This part holds a robot's drive wheel on its shaft. One M6 cap screw in the shaft's end pulls through it onto the wheel hub, tightened to about 9 kN.

What it meets:
- Aluminium hub with a 17 mm bore, widened to 17.8 mm by a chamfer. The keyway reaches 10.8 mm from the axis.
- The hub's bearing face lies at the bottom of a recess 34 mm wide and 7 mm deep.
- The shaft's end stands 0.5 mm below that face and gives no support.
- The screw's head is 10 mm across.

The key must not be able to creep out. The wheel comes off for service, so the part is handled and reused. Dry indoor floors, sometimes mopped. 200 a year.

A standard M6 washer would drop into the 17 mm bore, so this has to be a small thick disc. At 26 mm across it covers the keyway's end at 10.8 mm radius and traps the key. It leaves 4 mm all round in the recess for getting it out.

Thickness is set by the unsupported span between the screw head and the hub. Cut across its middle, the disc carries about 9,000/π × 6.8 = 19,500 N mm. At 5 mm thick that gives 240 MPa, which drawn steel bar stands. At 3 mm it would be about 670 MPa, and the washer would dish and lose the clamp. On the aluminium the pressure stays under 40 MPa.

It is turned from free-cutting 11SMnPb30 bar, drilled 6.6 mm and zinc-plated against mop water. Both faces are the same, so it can't go on the wrong way round.

The model, in CadQuery:

```python
"""Hub washer."""

import cadquery as cq

CLEAR = {3: 3.4, 4: 4.5, 5: 5.5, 6: 6.6, 8: 9}  # ISO 273 clearance holes
HUB_WASHER, HUB_WASHER_BORE = (26, 5), CLEAR[6]  # diameter and height, bore diameter
edge = 0.4  # lead-in at every end

d, high = HUB_WASHER

result = (
    cq.Workplane("XY")
    .circle(d / 2)
    .circle(HUB_WASHER_BORE / 2)
    .extrude(high)
    .edges("%CIRCLE")
    .chamfer(edge)
)
```
